This panel closes a robot's right side between wheel arch and tail. Datum is the floor under the drive axle's centre. The tail's surface, to be continued, stands 313 mm out at its foot (24 high), 312.5 at 50, 310 at 57 and 307.5 at 152, then slopes in to 277 at 165, above a ledge 162 high. The seam is 237 behind; there the tail's tongue, 1.5 to 3 mm under the surface, reaches forward 8 mm at the top and 15 at the foot. The arch liner has a 93.5 mm radius round centres 75 and 97 high. The battery door, 157 x 84 with 12 mm corners, is centred 261 behind and 99 high. M4 cover screws stand 125 and 205 behind, 268 out. A bumper lead needs a 12 mm hole 165 behind, 39 high. 500 a year, painted surroundings, indoors.

The outside must run on from the tail and the inside must fit its tongue, so both faces matter. Injection-moulded ABS gives both, and takes paint. The wall is 3 mm thick. Its upright face leans 1.5°, which is also the draft it needs to leave the mould.

Just ahead of the seam the inner half of the wall is left away, so the tongue lies in it and can be bonded with the surfaces flush. The end of this recess leans 3°, like the tongue, so that the mould's core, which forms it, can draw out toward the foot.

The front edge is the arch itself, 0.3 mm clear of the liner. The door's front end is cut out with a 1 mm gap. The ledge has two holes of 5.5 mm for the M4 screws, which take up the moulding's shrinkage. The bumper's lead has its 12 mm hole near the foot.

CAD program (build123d, mm):

```python
"""Rear right panel."""

import functools
import math
from build123d import *

def sin(degrees):
    return math.sin(math.radians(degrees))


def cos(degrees):
    return math.cos(math.radians(degrees))


def tan(degrees):
    return math.tan(math.radians(degrees))


def quarters(points):
    return [(i * x, j * y) for x, y in points for i in (1, -1) for j in (1, -1)]


SHUT_OFF = 3
BODY_PLAN = (452.5, 310, 140, 1200)
SEAM = 0.6
SHELL_Z0 = 24
SHELF_Z = 159
LEDGE_Z = 162
SHELL_OUT = [(-3, SHELL_Z0), (-2.5, 50, 6), (0, 57, 6), (2.5, 152, 5), (33, 165.3), (33.5, LEDGE_Z), (48, LEDGE_Z)]
SHELL_IN = [(0, SHELL_Z0), (0.5, 49.5, 3), (3, 56.5, 9), (5.5, 150, 5), (31, 161.4), (31.5, SHELF_Z), (48.2, SHELF_Z)]
FRONT_SEAM, REAR_SEAM = 254, -237
LAP, LAP_SECTION = 8, [(-1.5, SHELL_Z0 - 1), (-1, 49.7, 4.5), (1.5, 56.8, 7.5), (4, 151, 5), (28, 161.5), (28, SHELL_Z0 - 1)]  # behind each seam
BUMPER_LEAD = (165, 39)
BUMPER_PLUG_D = 12
COVER_SCREWS = [(407, 91), (280, 268), (205, 268), (125, 268)]  # in each quarter
LEDGE_HOLE = 5.5  # for M4 screws, with room for the moulding's shrinkage
PANEL_UNIT_X, SOCKET_Z = (-200, -158, -116), 128  # charge socket, main switch and brake release on the left side
ARCH_Z = (75, 97)
ARCH_R = 91
FENDER_WALL = 2.5
HATCH_X, HATCH_Z, HATCH_W, HATCH_H, HATCH_R, HATCH_GAP = -261, 99, 157, 84, 12, 1
UP = (Align.CENTER, Align.CENTER, Align.MIN)


def outline(points):
    """A face through points (u, v) or (u, v, corner radius)."""
    face = Face(Wire.make_polygon([p[:2] for p in points]))
    for p in points:
        if len(p) > 2 and p[2]:
            face = face.fillet_2d(p[2], [face.vertices().sort_by_distance((*p[:2], 0))[0]])
    return face if face.normal_at().Z > 0 else -face


def rounded(w, h, r, at=(0, 0)):
    return outline([(at[0] + i * w / 2, at[1] + j * h / 2, r) for i, j in ((-1, -1), (1, -1), (1, 1), (-1, 1))])


def hull(circles):
    """The outline of a link round its eyes (u, v, radius), taken anticlockwise."""
    pairs = list(zip(circles, circles[1:] + circles[:1]))
    ways = [math.degrees(math.atan2(b[1] - a[1], b[0] - a[0]) - math.acos((a[2] - b[2]) / math.dist(a[:2], b[:2]))) for a, b in pairs]
    on = lambda c, way: (c[0] + c[2] * cos(way), c[1] + c[2] * sin(way))
    edges = []
    for (a, b), way, after in zip(pairs, ways, ways[1:] + ways[:1]):
        edges += [Edge.make_line(on(a, way), on(b, way)), Edge.make_three_point_arc(on(b, way), on(b, way + (after - way) % 360 / 2), on(b, after))]
    return Face(Wire(edges))


def prism(face, z0, z1, plane=Plane.XY, mode=Mode.ADD, draft=0):
    """A sketch extruded from z0 to z1 along a plane's normal; draft narrows it toward z1."""
    sketch = plane.offset(z0) * face
    if not draft:
        return extrude(sketch, z1 - z0, plane.z_dir, mode=mode)
    far = plane.offset(z1) * face.outer_wire().offset_2d(-abs(z1 - z0) * tan(draft), Kind.INTERSECTION)
    return add(Solid.make_loft([sketch.outer_wire(), far], ruled=True), mode=mode)


def cut(face, z0, z1, plane=Plane.XY, draft=0):
    return prism(face, z0, z1, plane, Mode.SUBTRACT, draft)


def slab(x0, x1, y0, y1, z0, z1, mode=Mode.ADD):
    """A block between limits."""
    with Locations(((x0 + x1) / 2, (y0 + y1) / 2, (z0 + z1) / 2)):
        return Box(abs(x1 - x0), abs(y1 - y0), abs(z1 - z0), mode=mode)


def rod(d, z0, z1, at=((0, 0),), plane=Plane.XY, mode=Mode.ADD, draft=0):
    """Round bosses from z0 to z1 on a plane; d holds at z0, and draft narrows them toward z1."""
    way, length = Rot(0 if z1 > z0 else 180, 0, 0), abs(z1 - z0)
    with Locations(*[plane.location * Pos(u, v, z0) * way for u, v in at]):
        if draft:
            return Cone(d / 2, d / 2 - length * tan(draft), length, align=UP, mode=mode)
        return Cylinder(d / 2, length, align=UP, mode=mode)


def bore(d, z0, z1, at=((0, 0),), plane=Plane.XY, draft=0):
    return rod(d, z0, z1, at, plane, Mode.SUBTRACT, draft)


def corner_centre(plan):
    length, width, corner, bow = plan
    return length - bow + math.sqrt((bow - corner) ** 2 - (width - corner) ** 2), width - corner


def plan_wire(plan, inset=0):
    """Straight sides, round corners and bowed ends."""
    length, width, corner, bow = plan
    cx, cy = corner_centre(plan)
    r, a = corner - inset, math.degrees(math.asin(cy / (bow - corner)))
    side, mid, end = [(cx + r * cos(t), cy + r * sin(t)) for t in (90, (90 + a) / 2, a)]
    edges = []
    for s in (1, -1):
        at = lambda p, flip=1: (s * p[0], s * flip * p[1])
        edges += [Edge.make_line((-s * cx, -s * side[1]), at(side, -1)),
                  Edge.make_three_point_arc(at(side, -1), at(mid, -1), at(end, -1)),
                  Edge.make_three_point_arc(at(end, -1), (s * (length - inset), 0), at(end)),
                  Edge.make_three_point_arc(at(end), at(mid), at(side))]
    return Wire(edges)


def ring(section, path=None):
    """A section of (inset, z) swept once round a closed path, the body's plan if none is given."""
    path = path or plan_wire(BODY_PLAN)
    start, inward = path @ 0, Vector(0, 0, 1).cross(path % 0)
    inward *= -math.copysign(1, inward.dot(start))
    return Solid.sweep(Plane(start, inward, inward.cross(Vector(0, 0, 1))) * outline(section), path)


@functools.cache
def shell_wall():
    return ring(SHELL_OUT + SHELL_IN[::-1])


def hatch_outline(gap=0):
    return rounded(HATCH_W + 2 * gap, HATCH_H + 2 * gap, HATCH_R + gap, (HATCH_X, HATCH_Z))


def arch_outline(grow=0):
    """The wheel arch is a little higher than wide, for the wheel's travel."""
    return hull([(0, z, ARCH_R + grow) for z in ARCH_Z])  # its crown is raised to clear the tyre at the top of its travel


def seam_x(end):
    return FRONT_SEAM if end > 0 else REAR_SEAM


def lap_end(end, gap=0):
    """The plane in which a tongue ends, looking toward its shell. It leans, so that the tongue is longest at the foot."""
    return Plane((seam_x(end) - end * (LAP + gap), 0, LEDGE_Z), (0, 1, 0), (end * cos(SHUT_OFF), 0, -sin(SHUT_OFF)))


def lap_room(end, side, gap=0):
    """The inner half of the wall behind a seam: a tongue of the end shell, on which the side panel is bonded."""
    section = outline([(side * (BODY_PLAN[1] - inset), z, *corner) for inset, z, *corner in LAP_SECTION])
    return Solid.extrude(Plane.YZ.offset(seam_x(end) + end * SEAM) * section, (-end * 3 * LAP, 0, 0)).split(lap_end(end, gap))


def side_panel_holes(end, side):
    """Holes through the wall, as (diameter, x, z): the safety edge's lead, the charge socket and the two switches."""
    holes = [(BUMPER_PLUG_D, end * BUMPER_LEAD[0], BUMPER_LEAD[1])] if end == side else []
    return holes + ([(16.2, x, SOCKET_Z) for x in PANEL_UNIT_X] if (end, side) == (-1, 1) else [])


end = -1
side = -1
drilled = True

with BuildPart() as panel:
    add(shell_wall())
    slab(end * 20, seam_x(end) - end * SEAM / 2, 0, side * 400, 0, 200, Mode.INTERSECT)
    add(lap_room(end, side, SEAM / 2), mode=Mode.SUBTRACT)
    cut(arch_outline(FENDER_WALL + 0.3), -330, 330, Plane.XZ)
    bore(LEDGE_HOLE, SHELF_Z, LEDGE_Z, quarters(COVER_SCREWS))
    if (end, side) == (-1, -1):
        cut(hatch_outline(HATCH_GAP), 280, 330, Plane.XZ)
    for d, x, z in side_panel_holes(end, side) if drilled else []:
        bore(d, -330, 330, [(x, z)], Plane.XZ)

result = panel.part
```
